Your piece carries one row of ten magnets on a servo motor's shaft. There are two rows, each 20 mm long, end to end, so 4,000 pieces a year if one design serves both.

The magnets are 20 mm long and 6 mm wide, with flat undersides that lie 10 mm from the axis and 0.4 mm bevels along their lower edges. They are bonded, then bandaged at 25 mm diameter. The shaft seat is 11.98 mm across, with one key 4 mm wide that stands 1.5 mm proud and runs under both rows. Peak torque is 2 N m for the whole rotor at up to 4500 rpm.

The motor's cogging repeats every 6 degrees. To cancel it, the second row must sit 3 degrees round from the first. The core also carries the magnets' return flux.

Ten flats, ribs and a keyway, all constant along 20 mm, suit pressing: iron powder is compacted to shape and sintered, and only the 12 mm bore is chamfered and reamed. Sintered steel also conducts the return flux.

The 3 degree offset needs no second tool. The magnet seats lie 1.5 degrees off the keyway. Turn the second core end for end on the same key and its seats lie 1.5 degrees to the other side.

Low ribs between the flats reach 21.6 mm diameter, which is just under 0.4 mm up each magnet's side. They touch the bevels and centre each magnet with 0.1 mm of play, so no fixture has to space them during bonding. Being low, they stay well inside the bandage.

The keyway is 1.8 mm deep for a key that stands 1.5 mm proud, and leaves 2.2 mm of steel under a magnet. If one core took the whole 2 N m, its key would see 333 N.

The part in CadQuery (millimetres):

```python
"""Rotor core."""

import cadquery as cq

LEAD_IN = 0.5
SHEET_T = 0.5
SHEETS = 80
STACK_L = SHEETS * SHEET_T
POLES, ROWS, SKEW = 10, 2, 3
CORE_L = STACK_L / ROWS
CORE_FLATS, CORE_BORE = 20, 12
MAGNET_W = 6
ROTOR_D = 25
MAGNET_EDGE, MAGNET_PLAY, RIB_D = 0.4, 0.1, 21.6  # ribs on the cores centre each magnet by its bevels within 0.3 degrees
CORE_KEY = (4, 32, 2.5, 1.8)


def magnet_seat(play=0):
    """The foot of a magnet, centred on x."""
    floor, half = CORE_FLATS / 2, (MAGNET_W + play) / 2
    side = [(floor, half - MAGNET_EDGE), (floor + MAGNET_EDGE, half), (ROTOR_D, half)]
    return cq.Wire.makePolygon(
        [cq.Vector(x, -y) for x, y in side] + [cq.Vector(x, y) for x, y in side[::-1]],
        close=True,
    )


def keyway(key, bore):
    return cq.Workplane("XY").rect(bore / 2 + key[3], key[0], centered=(False, True))


def core_outline():
    """Ten magnet seats between ribs; they lie half the skew off the keyway."""
    seat = magnet_seat(MAGNET_PLAY)
    turns = [
        cq.Location(cq.Vector(0, 0, 0), cq.Vector(0, 0, 1), SKEW / 2 + i * 360 / POLES)
        for i in range(POLES)
    ]
    return cq.Sketch().circle(RIB_D / 2).push(turns).face(seat, mode="s").reset()


core = (
    cq.Workplane("XY")
    .placeSketch(core_outline())
    .extrude(CORE_L)
    .faces(">Z")
    .workplane(origin=(0, 0, CORE_L))
    .hole(CORE_BORE)
    .edges(cq.selectors.RadiusNthSelector(0))
    .chamfer(LEAD_IN)
    .cut(keyway(CORE_KEY, CORE_BORE).extrude(CORE_L))
)

result = core
```
